In a ball launcher, 2.7 g table tennis balls drop 30 to 95 mm onto a ramp and must then roll down to the throwing wheels in an even rhythm, up to 84 a minute, without bouncing. The ramp, which slopes between 10° and 35° as the aim is set, has a seat for this part 80 mm long, 42 mm wide and 2.8 mm deep, with a hard lip at its lower end and a joint between two plastic mouldings along its middle; the balls land 64 to 75 mm up from the lower end. 20,000 launchers are built a year.

A light ball on hard plastic would hop several times, and the gaps between shots would wander. The landing has to absorb the fall, so the part is slow-recovery polyurethane foam, chosen to return less than a sixth of the drop: under 16 mm from 95 mm.

It is a flat pad, cut with a steel-rule die from self-adhesive strip, so it needs no mould and no fasteners. At 78 by 41 mm it drops into the seat with 2 mm to spare in length and 0.5 mm at each side. It covers both the landing zone and the joint, so the ball never rolls on a seam there.

The 3 mm thickness stands 0.2 mm proud of the seat. The ball therefore steps slightly down onto the hard lip and can't be held up by an edge. The corners are rounded by 1 mm.

The part in FreeCAD (millimetres):

```python
"""Cushion. Self-adhesive, slow-recovery polyurethane foam on the chute's floor: the falling ball lands dead on it and rolls to the wheels in a steady time"""

import FreeCAD as App
import Part
from FreeCAD import Vector

WAY_W = 21
CUSHION_FROM = 12
CUSHION_TO = 92
CUSHION_T = 3
CUSHION_CORNER = 1


def cushion_size():
    return CUSHION_TO - CUSHION_FROM - 2, 2 * WAY_W - 1


w, h = cushion_size()
cushion = Part.makeBox(w, h, CUSHION_T, Vector(-w / 2, -h / 2, 0))
upright = [e for e in cushion.Edges if e.BoundBox.ZLength > CUSHION_T / 2]
cushion = cushion.makeFillet(CUSHION_CORNER, upright)

result = cushion
Part.show(result)
```
